Design the cover that closes a servo's gear train and bolts the servo to its panel. Take z from the base and x from the output axis. It meets the case at z = 26.6 on a 40 x 19.8 mm plan centred on x = -10, over 0.6 mm lips. The panel touches the same plane; its four fixings lie on 49.5 x 9.5 mm about that centre, with 4.5 mm grommet holes. Four 2 mm screws rise to z = 33.3 at x = -27.6 and 7.6, y = ±7.5. It seats a 6 x 8 x 3 mm bushing at z = 35.7, loaded with 78 N, and steadies 1.5 mm pins ending at z = 36.4, at x = -11 and -20.2; the second is pushed outward with 13 N and sideways, either way, with 30 N. Below turn a 17.1 mm wheel at x = 0, up to z = 31.5, and a 15 mm wheel at x = -11, up to z = 35, with a 4 mm counterbore 0.8 mm deep round its pin; a 5.3 mm pinion at x = -20.2 also ends at z = 35. A lug of 6.8 mm radius and 2.4 mm width, z = 31.5 to 34.5, points to +x at neutral and must stop at ±100° from there against 107 N. Yearly need: 100,000.

One moulding in glass-filled nylon can be panel mount, bearing seat and end stop together. The mould parts at the underside of the 2.4 mm tabs, and everything inside draws downward. Each tab gets a thin rib, 1.8 mm high, running back to the body.

The wheels and pins need height only along the middle, so a pad rises there to z = 37.5 while the shoulders stay at 35.4. A stepped boss surrounds the bushing, whose seat is 7.92 mm for a press fit.

The pin at x = -11 gets a round 1.53 mm socket, which locates the cover. The other gets a slot 1.7 mm long: its outer end takes the 13 N, its sides take the 30 N, and its length absorbs up to 0.2 mm where the case sets the pins closer together than the cover's sockets are. Where it sets them farther apart than the sockets, there is only 0.03 mm of play before the second pin has to bend. Two 1.4 mm ribs stop the lug. They run into the side walls and have angled braces. Room round the 17.1 mm wheel is 17.7 mm, leaving 1.05 mm of wall above the lips. The screws form their threads in 1.7 mm pilots.

CAD program (CadQuery, mm):

```python
"""Top cover."""

import cadquery as cq
from math import radians, sqrt, tan

CASE_L, CASE_W, CASE_R = 40, 19.8, 0.5      # at the tabs; for the standard 41 x 20.5 servo cut-out
CASE_X = -10                                # middle of the case
WALL = 1.3
ROOF = 1.1
DRAFT = 0.6
Z_TAB = 26.6
Z_SHOULDER = 35.4
Z_PAD = 37.5
EDGE_R, BLEND = 0.25, 0.3
LIP_H = 0.6
LIP_INSET = 0.68
LIP_PLAY = 0.05
TAB_SPAN, TAB_T, TAB_R = 57.6, 2.4, 1.8
MOUNT_PITCH, MOUNT_D = (49.5, 9.5), 4.5     # standard servo hole pattern, for rubber grommets
NOTCH_W, NOTCH_DEPTH, NOTCH_R = 7.4, 1.7, 2.5
RIB_T, RIB_H, RIB_L = 0.8, 1.8, 7.3
PAD_X, PAD_W, PAD_R, PAD_DRAFT, PAD_BLEND, RAMP_L = -26.3, 17.2, 9.65, 5, 2, 1.6
PAD_WALL, PAD_ROOM_R, Z_ROOF = 1, 8.2, 36.3
BOSS_D, BOSS_TOP_D, BOSS_STEP = 12, 9.6, 1
Z_BOSS = Z_PAD + 2 * BOSS_STEP
LABEL_X, LABEL_L, LABEL_W, LABEL_T, LABEL_R, LABEL_GAP = -17.6, 11, 15.4, 0.2, 0.25, 0.25
SCREW_INSET, POST_D, CLEAR_D, PILOT_D = 2.4, 4.2, 2.25, 1.7
PILOT_LEAD = 1.6
SCREWS = [(CASE_X + i * (CASE_L / 2 - SCREW_INSET), j * (CASE_W / 2 - SCREW_INSET)) for i in (-1, 1) for j in (-1, 1)]
STAGE_2_CENTRES, STAGE_4_CENTRES = 9.2, 11
FACE_1, FACE_2, FACE_3, FACE_4 = 1.2, 1.7, 3.2, 5.8
GEAR_GAP = 0.3
END_PLAY = 0.3
GATE_GAP = 0.5                              # room for the gates' marks under the first gear
CENTRE_X = -STAGE_4_CENTRES
SECOND_X = CENTRE_X - STAGE_2_CENTRES
Z_UNDER, DECK_T = 20.5, 1.2                 # motor and potentiometer lie against the deck's underside
Z_DECK = Z_UNDER + DECK_T
Z_GEAR_1 = Z_DECK + GATE_GAP
Z_GEAR_2 = Z_GEAR_1 + FACE_1 + GEAR_GAP
Z_GEAR_3 = Z_GEAR_2 + FACE_2 + GEAR_GAP     # underside of the output gear too
Z_TRAIN = Z_GEAR_3 + FACE_4 + GEAR_GAP + FACE_3
HUB_3_DROP = 0.8                            # the third gear's hub is counterbored, for a deeper socket
Z_PIN_TOP = 36.4
PIN_SOCKET_D = 1.53
PIN_SLOT_L = 1.7                            # the second pin's socket is a slot, whose outer end takes the teeth's separating force
PIN_BOSS_D, LEAD_IN, LEAD_ANGLE = 3.4, 0.3, 30
ROOM_3_D = 15.6
BUSH_BORE = 6
BUSH_D = 8
BUSH_L = 3
BUSH_PRESS = 0.08
Z_BUSH = 35.7                               # underside of the upper bushing
ROOM_4_D = 17.7
LUG_W = 2.4
STOP_R = 4.2
STOP_T = 1.4
BRACE_R, BRACE_L, BRACE_ANGLE, Z_STOP = 5.5, 4.3, 50, Z_GEAR_3 + FACE_4 + 2 * GEAR_GAP
TRAVEL = 100                                # to each stop; pulses of 600 to 2400 us give about 90 each way


def rounded(x, length, width, radius):
    """A rectangle with rounded corners, its middle at x."""
    return cq.Sketch().push([(x, 0)]).rect(length, width).reset().vertices().fillet(radius).reset()


def outline(inset=0.0, radius=CASE_R):
    """The plan of the case, drawn in by inset."""
    return rounded(CASE_X, CASE_L - 2 * inset, CASE_W - 2 * inset, radius)


def without_corners(inset, size, radius):
    """The plan drawn in by inset, less a square in each corner of the case, size in from both sides, with its inner corner rounded."""
    corners = [(CASE_X + i * CASE_L / 2, j * CASE_W / 2) for i in (-1, 1) for j in (-1, 1)]
    return (
        outline(inset)
        .push(corners).rect(2 * size, 2 * size, mode="s")
        .reset().vertices("not(<X or >X or <Y or >Y)").fillet(radius)
        .reset()
    )


def room(inset):
    """The plan inside the walls, which leaves a screw post in each corner."""
    plan = without_corners(inset, SCREW_INSET + POST_D / 2, POST_D / 2)
    return plan.vertices("<X or >X or <Y or >Y").fillet(2 * BLEND).reset()


def rebate(inset):
    """The room that the other piece's lips need."""
    return without_corners(inset + LIP_INSET - LIP_PLAY, SCREW_INSET + POST_D / 2 + EDGE_R, CASE_R)


def pad_plan(inset=0.0, start=PAD_X, radius=PAD_R):
    """The raised pad over the gears: straight, swelling to a circle round the shaft."""
    half = PAD_W / 2 - inset
    blend_x = -sqrt((radius + PAD_BLEND) ** 2 - (half + PAD_BLEND) ** 2)
    share = radius / (radius + PAD_BLEND)
    x, y = blend_x * share, (half + PAD_BLEND) * share
    wire = (
        cq.Workplane()
        .moveTo(start, -half)
        .lineTo(blend_x, -half)
        .tangentArcPoint((x, -y), relative=False)
        .threePointArc((radius, 0), (x, y))
        .tangentArcPoint((blend_x, half), relative=False)
        .lineTo(start, half)
        .close()
        .val()
    )
    return cq.Sketch().face(wire)


def turned(points, x=0.0, y=0.0):
    """A solid of revolution from (radius, z) points, about the upright through x, y."""
    return cq.Workplane("XZ").polyline(points).close().revolve(360, (0, 0, 0), (0, 1, 0)).translate((x, y, 0))


def drafted(plan, start, end, angle=DRAFT, blend=0.0):
    """The plan extruded from z = start to z = end; its sides lean in on the way by the draft angle, and blend rounds the far edges."""
    prism = cq.Workplane(origin=(0, 0, start)).placeSketch(plan).extrude(end - start, taper=angle)
    if blend:
        prism = prism.faces(">Z" if end > start else "<Z").edges().fillet(blend)
    return prism


def boss(d, start, end, angle=DRAFT, x=0.0, y=0.0):
    """A round boss or hole, d across at z = start, which narrows toward z = end."""
    return turned([(0, start), (d / 2, start), (d / 2 - taper(abs(end - start), angle), end), (0, end)], x, y)


def taper(length, angle=DRAFT):
    return length * tan(radians(angle))


def pin_hole(d, mouth, floor, x):
    """A blind hole for a gear pin, with its lead-in."""
    r, lead = d / 2, mouth + (LEAD_IN if floor > mouth else -LEAD_IN)
    return turned([(0, mouth), (r + 0.6 * LEAD_IN, mouth), (r, lead), (r, floor), (0, floor)], x)


def pin_slot(mouth, floor, x):
    """A blind slot for the upper end of a gear pin, with its lead-in: its outer end lies close round the pin at x, and it is free toward the centre pin."""
    plane = cq.Workplane(origin=(x + (PIN_SLOT_L - PIN_SOCKET_D) / 2, 0, mouth))
    flare = 2 * taper(LEAD_IN, LEAD_ANGLE)
    slot = plane.slot2D(PIN_SLOT_L, PIN_SOCKET_D).extrude(floor - mouth)
    lead = plane.slot2D(PIN_SLOT_L + flare, PIN_SOCKET_D + flare).extrude(LEAD_IN, taper=LEAD_ANGLE, combine=False)
    return slot.union(lead)


end_x, side_y = TAB_SPAN / 2, CASE_W / 2
tabs = (
    cq.Sketch()
    .push([(CASE_X, 0)])
    .polygon([
        (-end_x, -side_y), (end_x, -side_y),
        (end_x, -NOTCH_W / 2), (end_x - NOTCH_DEPTH, 0), (end_x, NOTCH_W / 2),
        (end_x, side_y), (-end_x, side_y),
        (-end_x, NOTCH_W / 2), (-end_x + NOTCH_DEPTH, 0), (-end_x, -NOTCH_W / 2),
        (-end_x, -side_y),
    ])
    .reset().vertices("not(<Y or >Y)").fillet(NOTCH_R)
    .reset().vertices("<Y or >Y").fillet(TAB_R)
    .reset()
)
recess = rounded(LABEL_X, LABEL_L + 2 * LABEL_GAP, LABEL_W + 2 * LABEL_GAP, LABEL_R)
ceiling = Z_SHOULDER - ROOF

cover = drafted(outline(), Z_TAB, Z_SHOULDER).faces(">Z").edges().fillet(EDGE_R)

# mounting tabs, each with a notch, two holes and a rib with a rounded crest
cover = cover.union(drafted(tabs, Z_TAB, Z_TAB + TAB_T))
for i in (-1, 1):
    for j in (-1, 1):
        x, y = CASE_X + i * MOUNT_PITCH[0] / 2, j * MOUNT_PITCH[1] / 2
        cover = cover.cut(boss(MOUNT_D, Z_TAB, Z_TAB + TAB_T, -DRAFT, x, y))
root, toe = CASE_L / 2 - EDGE_R, CASE_L / 2 + RIB_L
ribs = (
    cq.Workplane("XZ", origin=(CASE_X, 0, Z_TAB + TAB_T))
    .polyline([(-toe, -TAB_T / 2), (toe, -TAB_T / 2), (toe, 0), (root, RIB_H), (-root, RIB_H), (-toe, 0)])
    .close()
    .extrude(RIB_T / 2, both=True)
    .edges()
    .filter(lambda e: e.Length() > RIB_L and e.Center().z > Z_TAB + TAB_T)
    .fillet(EDGE_R)
)
cover = cover.union(ribs)

# raised pad with its ramp, the label's recess and the stepped shaft boss
ramp = (
    cq.Workplane("XZ")
    .polyline([(PAD_X, Z_SHOULDER), (PAD_X + RAMP_L, Z_PAD), (PAD_X, Z_PAD)])
    .close()
    .extrude(PAD_W, both=True)
)
pad = (
    drafted(pad_plan(), Z_SHOULDER, Z_PAD, PAD_DRAFT)
    .cut(ramp)
    .edges()
    .filter(lambda e: e.Center().z > Z_PAD - 0.01 or PAD_X + 0.1 < e.Center().x < PAD_X + RAMP_L - 0.1)
    .fillet(EDGE_R)
)
cover = cover.union(pad).cut(drafted(recess, Z_PAD, Z_PAD - LABEL_T, PAD_DRAFT))
for z, d in ((Z_PAD, BOSS_D), (Z_PAD + BOSS_STEP, BOSS_TOP_D)):
    cover = cover.union(boss(d, z, z + BOSS_STEP, 2)).faces(">Z").edges().fillet(EDGE_R)
envelope = cover

# gear room, widened round the third and the output wheel, rebate and screw pilots
cover = (
    cover
    .cut(drafted(room(WALL), Z_TAB, ceiling, blend=BLEND))
    .cut(drafted(pad_plan(PAD_WALL, PAD_X + RAMP_L + ROOF / 2, PAD_ROOM_R), ceiling - 2 * BLEND, Z_ROOF, 2, BLEND))
    .cut(boss(ROOM_3_D, ceiling - 2 * BLEND, Z_SHOULDER, x=CENTRE_X))
    .cut(boss(ROOM_4_D, Z_TAB, Z_STOP))
    .cut(drafted(rebate(0), Z_TAB, Z_TAB + LIP_H + END_PLAY / 2))
)
for x, y in SCREWS:
    cover = cover.cut(boss(CLEAR_D, Z_TAB, Z_TAB + PILOT_LEAD, 2, x, y))
    cover = cover.cut(boss(PILOT_D, Z_TAB + PILOT_LEAD, ceiling, x=x, y=y))

# a round socket on the centre pin locates the cover, and a slot backs the second pin on the three sides that its teeth push to
socket, slot, floor = Z_TRAIN - HUB_3_DROP + END_PLAY, Z_TRAIN + END_PLAY, Z_PIN_TOP + END_PLAY
for x, mouth in ((CENTRE_X, socket), (SECOND_X, slot)):
    cover = cover.union(boss(PIN_BOSS_D, mouth, Z_ROOF, -2, x))
cover = cover.cut(pin_hole(PIN_SOCKET_D, socket, floor, CENTRE_X)).cut(pin_slot(slot, floor, SECOND_X))

# two braced ribs that stop the output gear's lug; they run into the side walls
middle = LUG_W / 2 - taper(Z_ROOF - Z_GEAR_3 - FACE_4) + STOP_T / 2
stop_l = CASE_W / 2 - EDGE_R - STOP_R
brace = (
    drafted(cq.Sketch().push([(BRACE_L / 2, 0)]).rect(BRACE_L, STOP_T).reset(), Z_ROOF, Z_STOP)
    .rotate((0, 0, 0), (0, 0, 1), BRACE_ANGLE)
    .translate((BRACE_R, middle, 0))
)
stop = (
    drafted(cq.Sketch().push([(STOP_R + stop_l / 2, middle)]).rect(stop_l, STOP_T).reset(), Z_ROOF, Z_STOP)
    .union(brace)
    .rotate((0, 0, 0), (0, 0, 1), TRAVEL)
)
for side in (stop, stop.mirror("XZ")):
    cover = cover.union(side.intersect(envelope))

# seat of the upper bushing
seat, hole = (BUSH_D - BUSH_PRESS) / 2, BUSH_BORE / 2 + LEAD_IN
cover = cover.cut(turned([(0, Z_ROOF), (seat + LEAD_IN / 2, Z_ROOF), (seat, Z_ROOF + LEAD_IN), (seat, Z_BUSH + BUSH_L), (hole, Z_BUSH + BUSH_L),
                          (hole + 0.05, Z_BOSS), (0, Z_BOSS)]))

result = cover
```
